Each of the two drag chains in a robot's lift needs a bracket that holds its standing end to an upright wall beside it, which makes 400 brackets a year. The chain is 38 mm wide and 19 mm thick, its edge runs 3 mm from the wall, and its end link has two countersunk M4 holes 18 mm apart and 13 mm above the chain's end; just below that end, three cable bundles at 11 mm pitch must be tied down in line with the chain. The wall can be drilled and reached from behind, but at the upper chain it is only a rib 13 mm wide, whose middle runs 31 mm from the middle of the chain's thickness. The chain weighs 150 g without its cables and rolls at up to 0.5 m/s, and the air is that of a clean room.

Chain and wall stand at right angles, so one bend joins them. The bracket is an angle 50 mm high, laser cut from 3 mm stainless sheet and folded once, with no tool of its own. It is passivated and has no paint to shed.

The wide leg lies flat against the chain. Its upper half takes the end link on two M4 threads, and its lower half has three M3 threads at 11 mm pitch for the tie saddles. Both are on the same face, so the cables leave the chain straight and are held before they can pull at its first link.

The other leg is 30 mm long and lies on the wall, with two M4 threads 30 mm apart, on the middle of the upper chain's rib, for screws that come through from behind. All the holes are tapped in the sheet, so no loose nuts have to be held beside the chain. The M3 and the M4 hole nearest the bend end only 3.5 and 5 mm from it, so these two are drilled and tapped after folding, which would pull them oval. At 3 mm, an M4 thread has 3 / 0.7 = 4.3 turns, which is plenty for a light chain.

The model, in CadQuery:

```python
"""Chain anchor. Holds a drag chain's end, and the ties behind it"""

import cadquery as cq

RAM_BOSS_Y = 77
LANE = 11
BRACKET_SHEET = 3
CHAIN_W = 38
CHAIN_H = 19
CHAIN_PITCH = 26
CHAIN_OFF = 3
UPPER_CHAIN_AT = (-50, 46, 112)
ANCHOR_HALF = 25
ANCHOR_LEG = 30

CHAIN_SCREWS = [(x, CHAIN_PITCH / 2) for x in (-9, 9)]  # M4, (x, z)
ANCHOR_SCREWS = [(RAM_BOSS_Y - UPPER_CHAIN_AT[1], z) for z in (-15, 15)]  # M4, (y, z)
ANCHOR_SADDLES = [(k * LANE, -15) for k in (-1, 0, 1)]  # M3, (x, z)

t, wall, face = BRACKET_SHEET, CHAIN_W / 2 + CHAIN_OFF, CHAIN_H / 2

# The sheet, with its bend and leg
anchor = (
    cq.Workplane("XY")
    .moveTo(-CHAIN_W / 2, face)
    .lineTo(wall - 2 * t, face)
    .tangentArcPoint((wall, face + 2 * t), relative=False)
    .lineTo(wall, face + ANCHOR_LEG)
    .lineTo(wall - t, face + ANCHOR_LEG)
    .lineTo(wall - t, face + 2 * t)
    .tangentArcPoint((wall - 2 * t, face + t), relative=False)
    .lineTo(-CHAIN_W / 2, face + t)
    .close()
    .extrude(ANCHOR_HALF, both=True)
)

# Tapped holes through the sheet
chain_face = cq.Workplane("XZ", origin=(0, face, 0))
leg_face = cq.Workplane("YZ", origin=(wall, 0, 0))
anchor = (
    anchor
    .copyWorkplane(chain_face).pushPoints(CHAIN_SCREWS).hole(4, t)
    .copyWorkplane(chain_face).pushPoints(ANCHOR_SADDLES).hole(3, t)
    .copyWorkplane(leg_face).pushPoints(ANCHOR_SCREWS).hole(4, t)
)

result = anchor
```
